- A plate on the front of a syringe tool. It gives a flat place for the tool's marking and covers the left edge of the sight window.
- Datum: x from the syringe's axis, z down from the tool's top face.
- Tool front: x = -25 to 11, down to z = 73. The window is x = -7 to 7, z = 34 to 58.
- Leave at least 8 mm of the window's width open, the axis included.
- Fixing: M3 threads at x = -11.5, z = 39 and 57.
- Two 3 mm pins stand 4.5 mm out of the tool's front, at x = -9 and 7, z = 30.5. Keep clear of them.
- A wire guard slides past, 10 mm in front of the tool.
- No load; solvent drips.
- 300 a year.

Nothing loads this piece, so solvent resistance and thinness decide it. Stainless 304, 1 mm thick, is laser-cut flat and needs no bending or paint.

It measures 19 x 35 mm, from x = -21 to -2 and z = 33 to 68. The top edge lies 1 mm below the pins. The right edge leaves 9 mm of the window open, with the syringe's axis in view. The left edge stays 4 mm inside the tool's, so it does not catch a glove. The corners are rounded to 2 mm for the same reason.

Two 3.4 mm holes, 18 mm apart, match the threads. Plate and button heads together stand out less than 3 mm, well behind the sliding guard.

CAD program (CadQuery, mm):

```python
"""Tool plate. Here z runs up from the tool's top face, so the brief's depths are negative; y runs to the rear from the syringe's axis, and the tool's front is at y = -13.5."""

import cadquery as cq

TOOL_D = 27
CLEARANCE = {3: 3.4}
TOOL_PLATE_SCREWS = [(-11.5, z) for z in (-39, -57)]

plate = (
    cq.Workplane("XZ", origin=(0, -TOOL_D / 2, 0))
    .moveTo(-11.5, -50.5)
    .rect(19, 35)
    .extrude(1)
    .edges("|Y")
    .fillet(2)
    .pushPoints(TOOL_PLATE_SCREWS)
    .circle(CLEARANCE[3] / 2)
    .cutThruAll()
)

result = plate
```
